Job: cover the belt drive beside a patient's right ankle, so that no finger, lace or trouser leg gets in.

The cover closes on a 15 mm thick plate. From the ankle axis, x forward and y up, the plate's corners are (68, -45), (68, 90), (-66, 88), (-112, 138), (-136, 112), (-132, 32), (-55, -86) and (30, -92), rounded to 13 mm. M4 threads enter its edge at mid-thickness, at (68, -18), (68, 63), (-134, 72) and (-78, -51).

The drive stands up to 89 mm out from the plate's outboard face. A motor fills the corner behind the calf.

The cover's front must also offer a flat for a bonded panel frame, 58 mm high and 108 mm deep. Its centre is 44 mm above the axis and 62 mm out from the plate's face.

It swings with the leg, gets knocked by wheelchairs and is wiped with disinfectant. 50 a year.

The cover needs a closed, tough, light shell, and 50 a year justifies only a simple mould. It is thermoformed in ABS with 3° draft, to a wall of about 3 mm. The sheet must start thicker, because the shell has about 135,000 mm² of surface over a mouth of 35,000 mm². Drawn over a male mould in a 400 x 400 mm frame, the sheet stretches from 160,000 to 260,000 mm². A 3 mm sheet would thin to 1.8 mm on average; a 6 mm sheet leaves 3.7 mm. The sides come out thinner than the average, so the first shell is to be measured there.

Two drafted bodies are merged: a wedge over the ankle and an ear over the motor behind the calf. Together they follow the plate's outline. The rim runs down over the plate's edge to within 0.5 mm of its inboard face, so four 4.5 mm holes can meet the edge threads and no screw stands on the outer face.

The panel, not the drive, sets the depth. Its frame reaches 62 + 54 = 116 mm out from the plate, and the outer edge needs its 16 mm radius beyond that. So the cover is 135 mm deep, which leaves ample room over the 89 mm drive.

The broad outer face has a 13 mm recess with a raised middle. The dished shape makes it stiffer against knocks than a flat sheet.

The part in CadQuery (millimetres):

```python
"""Right ankle cover."""

import math
import cadquery as cq

WALL, DRAFT, BLEND, SEAM = 3, 3, 7, 0.5  # thermoformed ABS
CLEAR = {3: 3.4, 4: 4.5, 5: 5.5, 6: 6.6, 8: 9, 10: 11, 12: 13.5, 14: 17, 16: 18}
OUT = (0, 0, 1)
IN = (0, 0, -1)
PLATE_IN = 268
PLATE_T = 15
PLATE_OUT = PLATE_IN + PLATE_T
ANKLE = [(68, -45), (68, 90), (-100, 90), (-132, 32), (-55, -86), (30, -92)]
ANKLE_EAR = [(-30, 50), (-112, 138), (-136, 112), (-132, 32), (-100, -17)]
ANKLE_PLATE = [(68, -45), (68, 90), (-66, 88), (-112, 138), (-136, 112), (-132, 32), (-55, -86), (30, -92)]
ANKLE_CREST, ANKLE_R, ANKLE_SCREWS = 418, 16, [(0, 0.2), (0, 0.8), (4, 0.5), (5, 0.7)]


def polar(radius, angle):
    return radius * math.cos(math.radians(angle)), radius * math.sin(math.radians(angle))


def outward(a, b):
    return cq.Vector(b[1] - a[1], a[0] - b[0], 0).normalized()


def on_edges(outline, spots, z, proud=0):
    """Planes that look out of an outline's edges; a spot is an edge's number and a fraction of its length."""
    places = []
    for edge, part in spots:
        a, b = outline[edge], outline[(edge + 1) % len(outline)]
        way = outward(a, b)
        origin = cq.Vector(*a, z) * (1 - part) + cq.Vector(*b, z) * part + way * proud
        places.append(cq.Plane(origin, normal=way))
    return places


def pan(outline, height, radius, inset, foot=0, draft=DRAFT):
    """The drafted, rounded body of a formed shell that fits over outline at z = 0; inset = WALL gives its inside."""
    core = (
        cq.Workplane("XY", origin=(0, 0, -foot - 2 * radius))
        .rect(600, 600)
        .extrude(height + foot + radius)
    )
    for a, b in zip(outline, outline[1:] + outline[:1]):
        way = (outward(a, b) + cq.Vector(0, 0, math.tan(math.radians(draft)))).normalized()
        side = cq.Plane(cq.Vector(*a, 0) + way * (WALL - radius), normal=way)
        core = core.cut(cq.Workplane(side).rect(2000, 2000).extrude(1000))
    core = core.solids()
    body = core.union(core.shell(radius - inset))
    below = cq.Workplane("XY", origin=(0, 0, SEAM - foot - 4 * inset)).rect(1000, 1000).extrude(-200)
    return body.cut(below)


def dent(plane, span, width, depth, inset):
    """A round-ended recess with sides at 45 degrees, span longer than it is wide."""
    top, bottom = 1, -depth - inset
    wide, narrow = (width + 2 * z + 2 * math.sqrt(2) * inset for z in (top, bottom))
    return (
        cq.Workplane(plane)
        .workplane(offset=top)
        .slot2D(span + wide, wide)
        .workplane(offset=bottom - top)
        .slot2D(span + narrow, narrow)
        .loft(ruled=True)
        .faces(cq.selectors.DirectionMinMaxSelector(plane.zDir, False))
        .edges()
        .fillet(BLEND + inset)
    )


def recess(body, plane, span, width, depth, inset):
    rim_radius = width / 2 + (math.sqrt(2) - 1) * inset

    def on_rim(edge):
        p = plane.toLocalCoords(edge.positionAt(0.5))
        reach = math.hypot(max(abs(p.x) - span / 2, 0), p.y)
        return abs(p.z + inset) < 0.01 and abs(reach - rim_radius) < 0.01

    return (
        body.cut(dent(plane, span, width, depth, inset))
        .edges()
        .filter(on_rim)
        .fillet(BLEND - inset)
    )


def hollow(form):
    return form(0).cut(form(WALL))


def rim_holes(body, outline, spots, thick):
    for place in on_edges(outline, spots, -thick / 2, 2 * WALL):
        body = body.cut(cq.Workplane(place).circle(CLEAR[4] / 2).extrude(-3 * WALL))
    return body


def ankle_form(inset):
    height, depth = ANKLE_CREST - PLATE_OUT, 13
    x_dir = (*polar(1, 120), 0)
    face = cq.Plane((-16, 0, height), x_dir, OUT)
    floor = cq.Plane((-16, 0, height - depth - inset), x_dir, IN)
    body = pan(ANKLE, height, ANKLE_R, inset, PLATE_T)
    body = body.union(pan(ANKLE_EAR, height, ANKLE_R, inset, PLATE_T))
    body = recess(body, face, 38, 102, depth, inset)
    return body.union(dent(floor, 30, 58 - 0.8 * inset, 9, 0))  # raised middle


result = rim_holes(hollow(ankle_form), ANKLE_PLATE, ANKLE_SCREWS, PLATE_T)
```
